Two lithium-ion cells stand side by side in a moulded PC-ABS V0 case inside a prosthetic shin, and this part shuts the case for good and keeps the cells from rattling as the wearer walks. The case's mouth follows two circles of 11.4 mm radius with centres 18.6 apart, joined by a straight side at the rear and by a waist of 3 mm radius in front; its wall is 1.4 mm thick. Below the mouth, the cells' welded tabs end at 1.6 mm, and a foam strip 28 x 8 x 1.5 has to stay squeezed on them. A flame from a failed cell must not feed on the part, and 1,200 are needed each year.

Shut for good means welded, and a weld wants the same plastic on both sides, so the lid is PC-ABS V0 like the case; that grade also puts itself out. It is an injection moulding that needs only a simple open-and-shut tool.

The plate is 1.3 mm thick, close to the case's wall, and follows the outside of the mouth, so the whole 1.4 mm rim is there to weld. Under it a solid step 0.7 mm deep fits into the mouth with 0.08 mm all round. The step centres the lid while it is welded. It also reaches down to 0.9 mm above the tabs, so the 1.5 mm foam is squeezed by 0.6 mm and holds the cells still.

An ultrasonic weld needs a ridge that melts first; with a flat plate on the flat rim the seam comes out patchy and can let water in to the cells. So the plate's underside has a pointed ridge 0.4 mm high and 0.5 mm wide at its foot, all the way round along the middle of the rim. Its tip is 0.05 mm wide. The step enters the mouth 0.3 mm before the ridge touches. The ridge's section of 0.11 mm2 melts down to a film of less than 0.1 mm on the 1.4 mm rim, so the foam keeps at least 0.5 mm of its squeeze.

The part in CadQuery (millimetres):

```python
"""Battery lid."""

import math
import cadquery as cq

CELL_Y = 9.3
PACK_R = 10.8
PACK_H = 53
PACK_WALL = 1.4
PACK_WAIST_R = 3.6
PACK_LID_T = 1.3
PACK_PLUG = 0.7
RIDGE_W = 0.5  # at its foot
RIDGE_H = 0.4
RIDGE_TIP = 0.05
DRAFT = 0.6

PACK_FLARE = round(PACK_H * math.tan(math.radians(DRAFT)), 1)

# The waist's arc touches both cells' circles
WAIST_ANGLE = math.asin(CELL_Y / (PACK_R + PACK_WAIST_R))
WAIST_X = -(PACK_R + PACK_WAIST_R) * math.cos(WAIST_ANGLE)


def pack_outline(more=0):
    """Round the two cells, with a waist in front that clears the screw holding the case in the shin."""
    r = PACK_R + more
    x = -r * math.cos(WAIST_ANGLE)
    y = CELL_Y - r * math.sin(WAIST_ANGLE)
    return (
        cq.Workplane("XY")
        .moveTo(r, CELL_Y)
        .threePointArc((0, CELL_Y + r), (x, y))
        .threePointArc((WAIST_X + PACK_WAIST_R - more, 0), (x, -y))
        .threePointArc((0, -CELL_Y - r), (r, -CELL_Y))
        .close()
    )


def ridge_profile(r):
    """The ridge's section, at r from the axis."""
    return (
        cq.Workplane("XZ")
        .polyline([
            (r - RIDGE_W / 2, 0),
            (r + RIDGE_W / 2, 0),
            (r + RIDGE_TIP / 2, -RIDGE_H),
            (r - RIDGE_TIP / 2, -RIDGE_H),
        ])
        .close()
    )


# along the middle of the rim; melts first in the ultrasonic weld, and is drawn before it does
middle = PACK_FLARE - PACK_WALL / 2
waist_turn = math.degrees(WAIST_ANGLE)
round_cell = (
    ridge_profile(PACK_R + middle)
    .revolve(180 + waist_turn, (0, 0, 0), (0, 1, 0))
    .translate((0, CELL_Y, 0))
)
round_waist = (
    ridge_profile(PACK_WAIST_R - middle)
    .revolve(2 * waist_turn, (0, 0, 0), (0, 1, 0))
    .rotate((0, 0, 0), (0, 0, 1), -waist_turn)
    .translate((WAIST_X, 0, 0))
)
ridge = (
    ridge_profile(PACK_R + middle)
    .extrude(CELL_Y, both=True)
    .union(round_cell)
    .union(round_cell.mirror("XZ"))
    .union(round_waist)
)

lid = (
    pack_outline(PACK_FLARE)
    .extrude(PACK_LID_T)
    .union(pack_outline(PACK_FLARE - PACK_WALL - 0.08).extrude(-PACK_PLUG))  # locates it for welding, and presses the pad on the cells
    .union(ridge)
)

result = lid
```
